In a wafer aligner a 40 mm square servo hangs in a fork of the lift carriage and drives the spindle by a toothed belt. This part joins motor to fork and lets the belt be tensioned by 1.5 mm either way. From the motor's axis, with x pointing away from the spindle, the fork has M4 threads at x ±14, y ±25.5 mm and an opening 41 mm wide. The motor brings a 30 mm pilot, 2.5 mm high, and four M4 threads, 8 mm deep, on a 46 mm circle at 45 degrees to x. Motor torque is at most 0.11 N m on a pulley of 5.7 mm pitch radius. At the top of its stroke the lift stops when an 8 mm rubber bumper meets this part at x 7, y 19; the drive then presses with up to 80 N. 300 a year are needed.

The motor is 40 mm wide and hangs in a 41 mm opening, so its own screws cannot reach the fork. A separate plate on top of the fork carries the motor and slides with it.

It is 44 × 62 mm, wide enough to bridge the 41 mm opening and hold screws on both fork arms. The four slots are 3 mm between centres and point along x, so the plate moves straight away from the spindle. Motor torque makes a difference of 0.11 / 0.0057 = 19 N between the belt's two strands. With each strand tensioned to about 19 N, so that neither goes slack, the belt pulls the plate with at most 2 × 19 = 38 N. Four M4 screws hold that by friction: at only 1 kN of clamping force each and a friction coefficient of 0.15 they hold 4 × 1000 × 0.15 = 600 N.

The plate is 4 mm thick. An M4 × 10 screw then reaches 6 mm into the motor's 8 mm threads. The 30 mm hole centres the motor. The bumper lands on plain metal between hole, screw head and washer, with the motor's flange and the fork behind it.

Milling from 6061 gives a flat seat and an accurate pilot hole in one set-up.

CAD program (build123d, mm):

```python
"""Motor plate. Carries the theta servo; its slots tension the belt."""

import math
from build123d import *

def polar(radius, angle):
    return radius * math.cos(math.radians(angle)), radius * math.sin(math.radians(angle))


def ring_of(circle, count, first=0):
    return [polar(circle / 2, first + k * 360 / count) for k in range(count)]


def grid(xs, ys):
    return [(x, y) for x in xs for y in ys]


def pair(pitch, middle=0):
    return middle - pitch / 2, middle + pitch / 2


def facing(way, points):
    return [Location(Plane(origin=point, z_dir=way)) for point in points]


def above(z, points):
    return facing((0, 0, 1), [(x, y, z) for x, y in points])


CLEAR = {2: 2.4, 2.5: 2.9, 3: 3.4, 4: 4.5}
SERVO_PILOT = 30
SERVO_PCD = 46
MOTOR_PLATE, MOTOR_PLATE_T, MOTOR_SLOTS, TENSION = (44, 62), 4, grid(pair(28), pair(51)), 3
SERVO_HOLES = ring_of(SERVO_PCD, 4, 45)
DOWNWARD = (Align.CENTER, Align.CENTER, Align.MAX)


def drilled(places, d, depth, point=False):
    with Locations(*places):
        Cylinder(d / 2, depth, align=DOWNWARD, mode=Mode.SUBTRACT)
        if point:
            with Locations((0, 0, -depth)):
                Cone(0, d / 2, d / 2 / math.tan(math.radians(59)), align=DOWNWARD, mode=Mode.SUBTRACT)


with BuildPart() as carrier:
    with BuildSketch():
        RectangleRounded(*MOTOR_PLATE, 3)
        Circle(SERVO_PILOT / 2, mode=Mode.SUBTRACT)
        with Locations(*MOTOR_SLOTS):
            SlotCenterToCenter(TENSION, CLEAR[4], mode=Mode.SUBTRACT)
    extrude(amount=MOTOR_PLATE_T)
    drilled(above(MOTOR_PLATE_T, SERVO_HOLES), CLEAR[4], MOTOR_PLATE_T)

result = carrier.part
```
